Design the fork that bends at the end of a robot's forearm and carries its tool drive. From the wrist centre, x points to the tool and y along the bend axis. At y = -88 a driving dome bolts on with twelve M6 on a 182 circle; a 159 mm reducer goes in behind it, on a seat that reaches y = -34. On the far side a 70 x 90 x 10 bearing sits at y = 55 to 65, with a 75 x 90 x 8 seal inboard.

Two 90 mm spur gears run in grease at y = 68 to 80, on axes at x = 0 and 86. The second has a 44 mm bearing cartridge, its 64 flange seated at y = 58 with three M4 on a 53 circle. Two 43 mm mitre gears, whose axes cross at x = 86, y = 0, take the drive on to the tool reducer. A flat cover with eight M4 closes the gear room at y = 88. The tool reducer seats at x = 138, with a 104 pilot and eight M5 on a 120 circle. The forearm's head sweeps a radius of 54 between the cheeks, and its neck needs ±125°. Peaks are 1,000 N m about y and 510 about x. Yearly need: 500, as light as possible.

Two cheeks, a nose and three rooms are a casting's work, and lightness makes it A356-T6, sand cast with cores and then milled.

The near cheek is a ring 200 mm across, bored 164 so that the 159 reducer flange passes through. Its twelve screws sit at a 91 mm radius, so 1,000 N m puts about 920 N on each, which friction under a tight M6 can hold.

The far cheek is a shallow gear room. It is 94 wide round the 90 mm gears, with a 15 mm wall that takes the cover's M4 threads. Between the last two threads, where the cheek is cut flat at x = 137 behind the tool, the wall thins to 4 mm. Bearing, seal and cartridge seats are bored from the same side.

The web that joins the cheeks starts at x = 57, just outside the head's sweep, and widens in a V toward the nose, so that the neck can swing to both sides. A flare runs down to the 138 mm nose. Grease ports open into the nose and the gear room, and dimples mark the zeros.

The part in FreeCAD (millimetres):

```python
"""Wrist yoke."""

import math
import FreeCAD as App
import Part
from FreeCAD import Vector

X, Y, Z = Vector(1, 0, 0), Vector(0, 1, 0), Vector(0, 0, 1)


def polar(radius, angle):
    return radius * math.cos(math.radians(angle)), radius * math.sin(math.radians(angle))


def ring(radius, count, start=0.0):
    return tuple(polar(radius, start + 360 * k / count) for k in range(count))


PRESS = 0.02
LEAD_IN = 0.8
EDGE_BREAK = 0.4  # on the cut edges that a hand meets
GEAR_MODULE, GEAR_TEETH = 2, 43
MITRE_BACK = 29  # from the apex to the end of the bore
BEARING_OUTSIDE, BEARING_WIDTH = 90, 10
SEAL_WIDTH = 8
BEARING_BORE = BEARING_OUTSIDE + PRESS  # the outer ring slides, where it is fitted on its shaft and out of sight
T_UNIT_PILOT, T_UNIT_BACK, T_UNIT_SPOTS = 104, 21, ring(60, 8, 22.5)
BEND_SEAT = -46
BEND_FLANGE = 10
CARTRIDGE_D = 44
CROSS_SPOTS = ring(26.5, 3, 60)
YOKE_R, YOKE_Y, YOKE_BORE, NOSE_X, NOSE_R = 100, (-88, -49), 164, 138, 69
BELL = (6, 108), (70, 83), (128, NOSE_R)  # x and radius of the flare from the drum to the nose
NOSE_BAND, NOSE_BOSS = ((96, 70), (100, 75), (116, 74), (120, 68)), (108, 20, 86)  # x and radius of the band round the nose; the boss on it: x, across, top before the gap cuts it down to a stub that ends at z = 73
BRIDGE = (57, 0), (62, 17), (160, 113)
FAR_Y, FAR_R, FAR_FLOOR, FAR_ROOM = (44, 88), 62, 66, 47
FAR_RIB = (-30, 52), (8, 82), (112, 67), (112, 52)
CROSS_X = GEAR_MODULE * GEAR_TEETH
CROSS_FLANGE = 64
CROSS_SEAT = FAR_FLOOR - 8
DOME_CIRCLE = (YOKE_R + YOKE_BORE / 2) / 2
DOME_SPOTS = ring(DOME_CIRCLE, 12, 15)
COVER_SPOTS = (*(polar(52, a) for a in (90, 150, 210, 270)), *((CROSS_X + polar(52, a)[0], polar(52, a)[1]) for a in (-90, -42, 42, 90)))
TOOLING_SPOTS = polar(DOME_CIRCLE, 150), polar(DOME_CIRCLE, 210)
PORT_Y = -NOSE_R - 7
CARTRIDGE_START = MITRE_BACK + 1
YOKE_BEARING_Y = FAR_FLOOR - BEARING_WIDTH - 1
YOKE_SEAL_Y = YOKE_BEARING_Y - 1 - SEAL_WIDTH


def along_x(d, x0, x1, y=0, z=0):
    """A cylinder from x0 to x1."""
    return Part.makeCylinder(d / 2, x1 - x0, Vector(x0, y, z), X)


def along_y(d, y0, y1, x=0, z=0):
    """A cylinder from y0 to y1."""
    return Part.makeCylinder(d / 2, y1 - y0, Vector(x, y0, z), Y)


def lead_in(origin, inward, d):
    """The lead-in of a bore."""
    return Part.makeCone(d / 2 + LEAD_IN, d / 2 - 1, 1 + LEAD_IN, origin, inward)


def ports(origin, inward, depth):
    """Grease ports for DIN 906 M10 x 1 taper plugs."""
    return [Part.makeCylinder(10 / 2, 11, origin, inward), Part.makeCylinder((10 - 1.0) / 2, depth, origin, inward)]


def zero_mark(origin, inward):
    """One of the two dimples that face each other across a joint at its zero. They find the motor's turn, and its absolute encoder the place within it"""
    return Part.makeCylinder(4 / 2, 2, origin, inward)


def cheek(radius, y0, y1):
    a, b = Vector(0, y0, -radius), Vector(CROSS_X, y0, -radius)
    c, d = Vector(CROSS_X, y0, radius), Vector(0, y0, radius)
    outline = Part.Wire([
        Part.LineSegment(a, b).toShape(),
        Part.Arc(b, Vector(CROSS_X + radius, y0, 0), c).toShape(),
        Part.LineSegment(c, d).toShape(),
        Part.Arc(d, Vector(-radius, y0, 0), a).toShape(),
    ])
    return Part.Face(outline).extrude(Vector(0, y1 - y0, 0))


def yoke_skin():
    (x0, _), (x1, z1), (x2, z2) = BRIDGE

    flare = Part.Arc(*(Vector(x, r, 0) for x, r in BELL)).toShape()
    rest = Part.makePolygon([Vector(x, r, 0) for x, r in (BELL[2], (NOSE_X, NOSE_R), (NOSE_X, 0), (BELL[0][0], 0), BELL[0])])
    bell = Part.Face(Part.Wire([flare, *rest.Edges])).revolve(Vector(0, 0, 0), X, 360)
    band = Part.makePolygon([Vector(x, r, 0) for x, r in (*NOSE_BAND, NOSE_BAND[0])])
    band = Part.Face(band).revolve(Vector(0, 0, 0), X, 360)
    nose_boss = Part.makeCone(NOSE_BOSS[1] / 2 + 2, NOSE_BOSS[1] / 2 - 1, NOSE_BOSS[2] - NOSE_R, Vector(NOSE_BOSS[0], 0, NOSE_R), Z)
    yoke = bell.fuse(band).fuse(nose_boss)
    y0, y1 = YOKE_Y[0] + 3, FAR_Y[1] - 5
    yoke = yoke.common(Part.makeBox(400, y1 - y0, 400, Vector(-200, y0, -200)))
    yoke = yoke.fuse(along_y(20, PORT_Y, PORT_Y + 12, 108))

    # the gap in which the forearm's head swings
    y = YOKE_Y[1]
    bridge = Part.Arc(Vector(x1, y, z1), Vector(x0, y, 0), Vector(x1, y, -z1)).toShape()
    rest = Part.makePolygon([Vector(x, y, z) for x, z in ((x1, -z1), (x2, -z2), (-YOKE_R, -z2), (-YOKE_R, z2), (x2, z2), (x1, z1))])
    gap = Part.Face(Part.Wire([bridge, *rest.Edges])).extrude(Vector(0, FAR_Y[1] - YOKE_Y[1], 0))
    yoke = yoke.cut(gap)

    drum = along_y(2 * YOKE_R, *YOKE_Y)
    far = cheek(FAR_R, *FAR_Y).cut(Part.makeBox(50, 200, 200, Vector(NOSE_X - 1, 0, -100)))

    rib = Part.makePolygon([Vector(x, FAR_Y[1] - 6, z) for x, z in (*FAR_RIB, FAR_RIB[0])])
    rib = Part.Face(rib).extrude(Vector(0, -(FAR_Y[1] - FAR_Y[0] - 8), 0))
    x, z = FAR_RIB[1]
    crest = [e for e in rib.Edges if abs(e.CenterOfMass.x - x) < 0.01 and abs(e.CenterOfMass.z - z) < 0.01]
    rib = rib.makeFillet(30, crest)
    return yoke.fuse(drum).fuse(far).fuse(rib).removeSplitter()


def yoke_rooms():
    """For the 159 mm reducer, the gears in the far cheek and the tool reducer"""
    top = FAR_FLOOR + 10
    drum = [
        along_y(YOKE_BORE, YOKE_Y[0] - 10, YOKE_Y[0] + 10),
        along_y(YOKE_BORE + 2, YOKE_Y[0] + 10, BEND_SEAT + BEND_FLANGE + 6),
    ]
    gears = [
        cheek(FAR_ROOM, FAR_FLOOR, FAR_Y[1] + 10),
        along_y(BEARING_BORE, YOKE_SEAL_Y, top),
        along_y(BEARING_OUTSIDE - 6, FAR_Y[0] - 6, top),
        along_y(CROSS_FLANGE + 1, CROSS_SEAT, top, CROSS_X),
        along_y(CARTRIDGE_D, CARTRIDGE_START - 1, top, CROSS_X),
    ]
    twist = [
        along_y(CARTRIDGE_D + 2, CARTRIDGE_START - 41, CARTRIDGE_START - 1, CROSS_X),
        along_x(T_UNIT_PILOT, NOSE_X - T_UNIT_BACK - 1, NOSE_X + 10),
        along_x(50, CROSS_X, NOSE_X),
    ]
    return drum + gears + twist


def yoke_holes():
    dome = [along_y(6, YOKE_Y[0], YOKE_Y[0] + 18, x, z) for x, z in DOME_SPOTS]
    case = [along_x(5, NOSE_X - 15, NOSE_X, y, z) for y, z in T_UNIT_SPOTS]
    cover = [along_y(4, FAR_Y[1] - 11, FAR_Y[1], x, z) for x, z in COVER_SPOTS]
    cross = [along_y(4, CROSS_SEAT - 11, CROSS_SEAT, CROSS_X + x, z) for x, z in CROSS_SPOTS]
    tooling = [along_y(6.6, *YOKE_Y, x, z) for x, z in TOOLING_SPOTS]
    grease = ports(Vector(108, PORT_Y, 0), Y, 54) + ports(Vector(CROSS_X / 2, (FAR_FLOOR + FAR_Y[1]) / 2, -FAR_R), Z, FAR_R - FAR_ROOM)
    marks = [zero_mark(Vector(-YOKE_R, YOKE_Y[1] - 7, 0), X), zero_mark(Vector(NOSE_X - 6, 0, NOSE_R), Vector(0, 0, -1))]
    return dome + case + cover + cross + tooling + grease + marks


def make_wrist_yoke():
    yoke = yoke_skin()
    # The outlines of the flat faces of the drum, the far cheek and the nose
    rims = [
        e for e in yoke.Edges
        if e.BoundBox.YMax < YOKE_Y[0] + 0.01 or e.BoundBox.YMin > FAR_Y[1] - 0.01 or e.BoundBox.XMin > NOSE_X - 0.01
    ]
    yoke = yoke.makeChamfer(EDGE_BREAK, rims)
    lead_ins = [
        lead_in(Vector(0, YOKE_Y[0], 0), Y, YOKE_BORE),
        lead_in(Vector(NOSE_X, 0, 0), Vector(-1, 0, 0), T_UNIT_PILOT),
        lead_in(Vector(0, FAR_FLOOR, 0), Vector(0, -1, 0), BEARING_BORE),
    ]
    for room in yoke_rooms() + lead_ins + yoke_holes():
        yoke = yoke.cut(room)
    return yoke.removeSplitter()


result = make_wrist_yoke()
Part.show(result)
```
